This part closes the underside of a model servo, 50,000 a year, and is clamped to an aluminium case of 40.5 × 20.5 mm by four 2 mm screws (heads 3.6 × 1.5 mm, sunk) at x ±17.85, y ±7.65 from the middle. The aluminium has a rebate of 38.5 × 18.5 mm, 1.1 mm deep, shared with a 1 mm circuit board that lies on the joint from the lead end to x = 3.5 and whose tabs fill the rebate at x −12.1 to −7.9 and 0.4 to 3.5 on both sides and y ±2.4 at the lead end. Below the joint hang a 17 mm motor at x = 9.75, 3.2 mm deep, with a 14.5 mm cap and solder tabs to 5.2 mm, and at x = −20.25 a soft lead grommet with a neck 5.4 wide and 3.75 high that must be squeezed; there is 10 mm of room in all.

The cover must clear the motor, hold the board down and carry four screw heads close to its corners. It is moulded in PA6-GF30, parted at the rim, with 0.6° of draft. At 6.7 mm high with a 1.2 mm floor it leaves 0.3 mm under the motor's tabs.

A screw head ends less than 0.6 mm from the end face, too little for a wall outside it, so the recesses are open at the corners. They are 1.7 mm deep and sink the heads by 0.2 mm. Solid corner columns take the clamping force up to the joint. Drawn straight, the 5 mm long screw holes and the 1.7 mm high sides of the steps over the recesses would drag on the tool, so both have the 0.6° of draft too. The holes widen from 2.2 mm under the heads to 2.3 mm at the joint, so the screws keep at least 0.2 mm of play.

Lips 0.9 mm high enter the rebate with 0.05 mm of play and stand clear of the board's tabs. Two ribs carry the board beside the motor. The notch is 3.3 mm high and open to the rim, so the grommet drops in and its neck is squeezed by 0.45 mm. The gate's pip stands in a 0.45 mm dish. If it were as high as the dish is deep, a stub left on it would project, so it is 0.25 mm high, which leaves 0.2 mm for the stub.

The model, in FreeCAD:

```python
"""Bottom cover. Its underside is at z = 0 and the joint at z = COVER_H; x and y are from the middle."""

import math
import FreeCAD as App
import Part
from FreeCAD import Vector

CASE_L = 40.5
CASE_W = 20.5
CASE_R = 0.5
COVER_H = 6.7
MIDDLE_H = 12.5
Z_DECK = COVER_H + MIDDLE_H
FLOOR = 1.2
DRAFT = 0.6
SCREW_X, SCREW_Y = 17.85, 7.65
SCREW_HOLE = 2.2  # under the heads; wider toward the joint
REBATE_L = CASE_L - 2
REBATE_W = CASE_W - 2
LIP_T, LIP_H, LIP_PLAY, LIP_LEAD = 0.8, 0.9, 0.05, 0.2  # lips in the aluminium case's rebate
SIDE_LIPS, END_LIP = ((-15.2, -12.9), (-7.1, -0.4)), (3.2, 5.2)  # from and to along the wall
INSIDE_R = 0.3
MODULE = (0.3, 0.3, 0.4, 0.5)  # of the servo's gears, by stage; with their teeth it gives the motor's place
PINION_TEETH = (12, 12, 10, 10)
WHEEL_TEETH = (48, 48, 35, 33)
X_OUT = -10
X_CENTRE = X_OUT + MODULE[3] * (PINION_TEETH[3] + WHEEL_TEETH[3]) / 2
X_MOTOR = X_CENTRE + MODULE[0] * (PINION_TEETH[0] + WHEEL_TEETH[0]) / 2
MOTOR_D = 17
MOTOR_L = 17
MOTOR_CAP_L = 1.3
FLANK_H, FLANK_ANGLE = 3.5, 14.5
RECESS_R, RECESS_DEPTH, RECESS_DRAFT = 2.4, 1.7, 4
DIMPLE_D, DIMPLE_DEPTH, DIMPLE_BLEND, PIP_D, PIP_H = 2.6, 0.45, 0.8, 0.8, 0.25  # the pip ends 0.2 short of the underside, for the gate's stub
COVER_ROOM_L, COVER_ROOM_W = REBATE_L - 2 * (LIP_PLAY + LIP_T), REBATE_W - 2 * (LIP_PLAY + LIP_T)
BOARD_RIB_X, BOARD_RIB_Y, BOARD_RIB_L, BOARD_RIB_T = 1.5, 6.4, 2.4, 0.9  # ribs that carry the board beside the motor
GROMMET_W = 5.4
GROMMET_H = 3.3


def rectangle(length, width, x=0, y=0, r=0):
    """The corners of a rectangle about (x, y), each with its radius."""
    return [(x + i * length / 2, y + j * width / 2, r) for i, j in ((-1, -1), (1, -1), (1, 1), (-1, 1))]


def outline(corners, z, inset=0):
    """A wire at level z through square corners (x, y, radius), given counterclockwise, moved in by the inset."""
    bends = []
    for i, (x, y, r) in enumerate(corners):
        last, following = corners[i - 1], corners[(i + 1) % len(corners)]
        before = Vector(x - last[0], y - last[1], 0).normalize()
        after = Vector(following[0] - x, following[1] - y, 0).normalize()
        turn = before.cross(after).z  # 1 at an outer corner, -1 at an inner one
        corner = Vector(x, y, z) + (after - before) * (turn * inset)
        if r:
            r -= turn * inset
        middle = corner + (after - before) * (r * (1 - math.sqrt(0.5)))
        bends.append((corner - before * r, middle, corner + after * r))
    edges = []
    for i, (start, middle, end) in enumerate(bends):
        if corners[i][2]:
            edges.append(Part.Arc(start, middle, end).toShape())
        edges.append(Part.makeLine(end, bends[(i + 1) % len(bends)][0]))
    return Part.Wire(edges)


def tapered(corners, z, height, angle):
    """An outline raised from level z (or sunk, if height is negative), its walls leaning in by the draft angle."""
    inset = abs(height) * math.tan(math.radians(angle))
    return Part.makeLoft([outline(corners, z), outline(corners, z + height, inset)], True, True)


def corner_block(r, x_end, y_end):
    """A block that fills one of the case's corners, rounded about its screw."""
    x, y = SCREW_X - r, SCREW_Y - r
    return [(x, y, r), (x_end, y, 0), (x_end, y_end, 0), (x, y_end, 0)]


def in_corners(shape):
    """A shape in all four corners of the case."""
    pair = [shape, shape.mirror(Vector(0, 0, 0), Vector(1, 0, 0))]
    return pair + [s.mirror(Vector(0, 0, 0), Vector(0, 1, 0)) for s in pair]


def case_room(length, width, boss_r):
    """The inside of a case part, between its corner bosses."""
    x, y, r = length / 2, width / 2, INSIDE_R + 0.2
    bx, by = SCREW_X - boss_r, SCREW_Y - boss_r
    return [
        (x, -by, r), (x, by, r), (bx, by, boss_r),
        (bx, y, r), (-bx, y, r), (-bx, by, boss_r),
        (-x, by, r), (-x, -by, r), (-bx, -by, boss_r),
        (-bx, -y, r), (bx, -y, r), (bx, -by, boss_r),
    ]


def hollow(length, width, boss_r, z, depth, angle):
    """A drafted room, open at level z, its floor rounded into its outer walls."""
    room = tapered(rectangle(length, width), z, depth, angle)
    room = room.makeFillet(INSIDE_R, [e for e in room.Edges if abs(e.CenterOfMass.z - z - depth) < 0.01])
    return room.common(tapered(case_room(length, width, boss_r), z, depth, angle))


def lips():
    """Lips that locate the cover in the aluminium case; they leave out the motor, the screws, the grommet and the board's tabs."""
    outlines = []
    for side in (-1, 1):
        for start, end in SIDE_LIPS:
            outlines.append(rectangle(end - start, LIP_T, (start + end) / 2, side * (COVER_ROOM_W + LIP_T) / 2))
        for end in (-1, 1):
            outlines.append(rectangle(LIP_T, END_LIP[1] - END_LIP[0], end * (COVER_ROOM_L + LIP_T) / 2, side * sum(END_LIP) / 2))
    return outlines


def raised_lips(z, height):
    """The lips from level z, their tips chamfered as a lead-in."""
    raised = []
    for corners in lips():
        lip = tapered(corners, z, height, 3)
        raised.append(lip.makeChamfer(LIP_LEAD, [e for e in lip.Edges if abs(e.CenterOfMass.z - z - height) < 0.01]))
    return raised


def grommet_notch():
    """The notch in the cover's end wall, open to the rim."""
    return tapered(rectangle(4, GROMMET_W + 0.15, -CASE_L / 2 + 1), COVER_H, -GROMMET_H, 1)


cover = tapered(rectangle(CASE_L, CASE_W, r=CASE_R), COVER_H, -COVER_H, DRAFT)

# Sloping flanks
spread = 2 * (COVER_H - FLANK_H) * math.tan(math.radians(FLANK_ANGLE))
cover = cover.common(tapered(rectangle(CASE_L + spread, CASE_W + spread), COVER_H, -COVER_H, FLANK_ANGLE))

# Room, stepped over the screw recesses, with ribs for the board
cover = cover.cut(hollow(COVER_ROOM_L, COVER_ROOM_W, RECESS_R - 0.1, COVER_H, FLOOR - COVER_H, DRAFT))
ribs = [
    tapered(rectangle(BOARD_RIB_T, BOARD_RIB_L, BOARD_RIB_X, side * (BOARD_RIB_Y + BOARD_RIB_L / 2)), FLOOR, COVER_H - FLOOR, DRAFT)
    for side in (-1, 1)
]
step = tapered(corner_block(RECESS_R + FLOOR, COVER_ROOM_L / 2 + 0.2, COVER_ROOM_W / 2 + 0.2), FLOOR, RECESS_DEPTH, DRAFT)
cover = cover.multiFuse(ribs + in_corners(step)).removeSplitter()
lean = math.tan(math.radians(DRAFT))
motor_z = Z_DECK - MOTOR_L + MOTOR_CAP_L - 0.3
motor_r = MOTOR_D / 2 + 0.25
cover = cover.cut(Part.makeCone(motor_r - (COVER_H - motor_z) * lean, motor_r, COVER_H - motor_z, Vector(X_MOTOR, 0, motor_z)))
cover = cover.cut(grommet_notch())
cover = cover.multiFuse(raised_lips(COVER_H, LIP_H)).removeSplitter()

# Open corner recesses and screw holes
recess = tapered(corner_block(RECESS_R, CASE_L / 2 + 5, CASE_W / 2 + 5), 0, RECESS_DEPTH, RECESS_DRAFT)
for tool in in_corners(recess):
    cover = cover.cut(tool)
for x in (-SCREW_X, SCREW_X):
    for y in (-SCREW_Y, SCREW_Y):
        cover = cover.cut(Part.makeCone(
            SCREW_HOLE / 2 - RECESS_DEPTH * lean, SCREW_HOLE / 2 + (COVER_H - RECESS_DEPTH) * lean, COVER_H, Vector(x, y, 0)))

# Gate dimple with its pip, backed inside
cover = cover.fuse(Part.makeCone(DIMPLE_D / 2 + 0.5, DIMPLE_D / 2 - 0.3, DIMPLE_DEPTH, Vector(0, 0, FLOOR))).removeSplitter()
rim = Vector(DIMPLE_D / 2, 0, 0)
corner = Vector(DIMPLE_D / 2 - 0.4, 0, DIMPLE_DEPTH)
down = (rim - corner).normalize()
inward = Vector(-1, 0, 0)
half_turn = math.atan2(DIMPLE_DEPTH, 0.4) / 2
blend_start = corner + down * (DIMPLE_BLEND * math.tan(half_turn))
blend_middle = corner + (down + inward).normalize() * (DIMPLE_BLEND / math.cos(half_turn) - DIMPLE_BLEND)
blend_end = corner + inward * (DIMPLE_BLEND * math.tan(half_turn))
pip = [
    blend_end,
    Vector(PIP_D / 2 + 0.1, 0, DIMPLE_DEPTH),
    Vector(PIP_D / 2, 0, DIMPLE_DEPTH - PIP_H),
    Vector(0, 0, DIMPLE_DEPTH - PIP_H),
    Vector(0, 0, 0),
    rim,
    blend_start,
]
dish = Part.Wire([Part.Arc(blend_start, blend_middle, blend_end).toShape()] + [Part.makeLine(a, b) for a, b in zip(pip, pip[1:])])
cover = cover.cut(Part.Face(dish).revolve(Vector(0, 0, 0), Vector(0, 0, 1), 360))

result = cover.removeSplitter()
Part.show(result)
```
